In a clockwork movement this wheel takes the drive from the second arbor to the third, stepping the speed up eight times. The second arbor turns at about 24 rpm with at most 88 mN m.

The wheel is fixed on a 3.03 mm seat, against the top face of the arbor's own pinion. From that face, the upper plate is 3.5 mm above and the mainspring barrel's flat top 1 mm below, so nothing may hang down. The driven pinion has 12 teeth of module 0.4 with +0.3 profile shift. It is hardenable steel, stands 21.6 mm away, and reaches from 1 mm below the same face to 2.5 mm above it. The movement can be seen when it is serviced, and should look like good clock work. Quantity: 200 a year.

Eight times a 12-tooth pinion is 96 teeth, and at module 0.4 that fits the 21.6 mm centre distance. The teeth have -0.3 shift, to balance the pinion's +0.3.

Brass runs well on a steel pinion. The blank is laser cut from 1.5 mm sheet with its windows, the bore is reamed to 3.00 mm for a press fit on the seat, and the teeth are hobbed from that bore. At 1.5 mm thick the wheel stays inside the pinion's length and leaves 2 mm under the upper plate.

Five spokes 2.5 mm wide join a hub of 5 mm radius to a rim about 3 mm deep, in the usual manner of clock wheels. The worst tooth force is 88 N mm / 19.2 mm = 4.6 N. Shared by five spokes, it bends each at the hub with about 8 MPa, so the windows cost nothing in strength.

The part in CadQuery (millimetres):

```python
"""Second wheel."""

from math import acos, cos, degrees, pi, radians, sin, tan
import cadquery as cq


def polar(radius, angle):
    return (radius * cos(radians(angle)), radius * sin(radians(angle)))


SECOND_MODULE = 0.4
WHEEL_TEETH = 96
SHIFT, BACKLASH, PRESSURE = 0.3, 0.05, 20
WHEEL_T = 1.5
WHEEL_SEAT = 3
SPOKES = 5
SPOKE_W = 2.5


def toothed(module, teeth, shift=0, backlash=BACKLASH):
    """Involute gear outline with a tooth on +x."""
    angle = radians(PRESSURE)
    pitch_r = module * teeth / 2
    base, tip, root = pitch_r * cos(angle), pitch_r + module * (1 + shift), pitch_r - module * (1.25 - shift)
    thick = module * (pi / 2 + 2 * shift * tan(angle)) - backlash
    low = max(base, root)
    flank = [(r, degrees(thick / 2 / pitch_r + tan(angle) - angle - tan(acos(base / r)) + acos(base / r)))
             for r in (low, (low + tip) / 2, tip)]
    (_, foot), (middle, half), (_, land) = flank
    outline = cq.Workplane("XY").moveTo(*polar(low, -foot))
    for k in range(teeth):
        turn = 360 * k / teeth
        if k > 0:
            outline = outline.lineTo(*polar(low, turn - foot))
        outline = (
            outline
            .threePointArc(polar(middle, turn - half), polar(tip, turn - land))
            .lineTo(*polar(tip, turn + land))
            .threePointArc(polar(middle, turn + half), polar(low, turn + foot))
        )
    return outline.close()


def crossings(hub, rim, thickness, count=SPOKES, spoke=SPOKE_W):
    """The windows between a wheel's spokes."""
    windows = (
        cq.Sketch()
        .circle(rim)
        .circle(hub, mode="s")
        .parray(rim / 2, 0, 360, count)
        .rect(rim + 1, spoke, mode="s")
        .reset()
    )
    return cq.Workplane("XY").placeSketch(windows).extrude(thickness).edges("|Z").fillet(1)


wheel = (
    toothed(SECOND_MODULE, WHEEL_TEETH, -SHIFT)
    .extrude(WHEEL_T)
    .cut(crossings(5, 15.5, WHEEL_T))
    .faces(">Z")
    .workplane(origin=(0, 0, 0))
    .hole(WHEEL_SEAT)
)

result = wheel
```
